- Spreads spring force over a friction ring and carries that ring's torque to a hub.
- Datum is the face on the friction ring, which measures 105.2 to 177.8 mm across.
- The hub's barrel is 95.25 mm in diameter, with two flats 82.55 mm apart. They are solid from 2.5 mm below the datum to 9.4 mm above it; a thread relief follows.
- On the other side a disc spring bears with its outer rim, 162 mm across, and up to 26.6 kN.
- Torque: up to 770 N m, either way. The plate must slide 2.5 mm along the hub as the friction ring wears.
- A chain runs outside, at 190 mm diameter.
- Dry and dusty; 3,000 a year.

The hole does the driving. Its flats are 82.65 mm apart, so the plate slides with 0.1 mm of play but turns little before it bears. At 770 N m each flat takes about 24 kN, with a peak pressure near 260 MPa once bedded in, which C45 stands without hardening.

Thickness is 7.94 mm. That stays within the hub's solid flats over the whole wear travel and carries the force from the spring's rim across the friction ring.

The hole's flats run on past the hub's and end in 4.5 mm radii. The hub's edges therefore never touch a corner, and the broach has no sharp corner to cut. Elsewhere the hole is 95.9 mm, clear of the barrel.

The blank is cut from plate and turned to 177.8 mm, the full width of the friction ring. Only the friction side needs grinding.

The part in CadQuery (millimetres):

```python
"""Pressure plate."""

import cadquery as cq

IN = 25.4
BODY_D = 7 * IN
EDGE = 0.5
BARREL_D = 3.75 * IN
FLATS = 3.25 * IN
PLAY = 0.1
PLATE_T = 5 / 16 * IN
SLIDE_D, SLIDE_W, SLIDE_R = BARREL_D + 0.65, 58, 4.5  # the hole; its flats overrun the hub's
PLATE_FLATS = FLATS + PLAY


def flatted_hole(flats, d=SLIDE_D):
    """It slides along the hub's barrel and is driven by the flats; its corners clear their edges."""
    corners = cq.Workplane("XY").rect(SLIDE_W, flats).extrude(PLATE_T).edges("|Z").fillet(SLIDE_R)
    return (
        cq.Workplane("XY")
        .circle(d / 2)
        .extrude(PLATE_T)
        .intersect(cq.Workplane("XY").rect(BODY_D, flats).extrude(PLATE_T))
        .union(corners)
    )


plate = (
    cq.Workplane("XY")
    .circle(BODY_D / 2)
    .extrude(PLATE_T)
    .edges("%CIRCLE")
    .chamfer(EDGE)
    .cut(flatted_hole(PLATE_FLATS))
)

result = plate
```
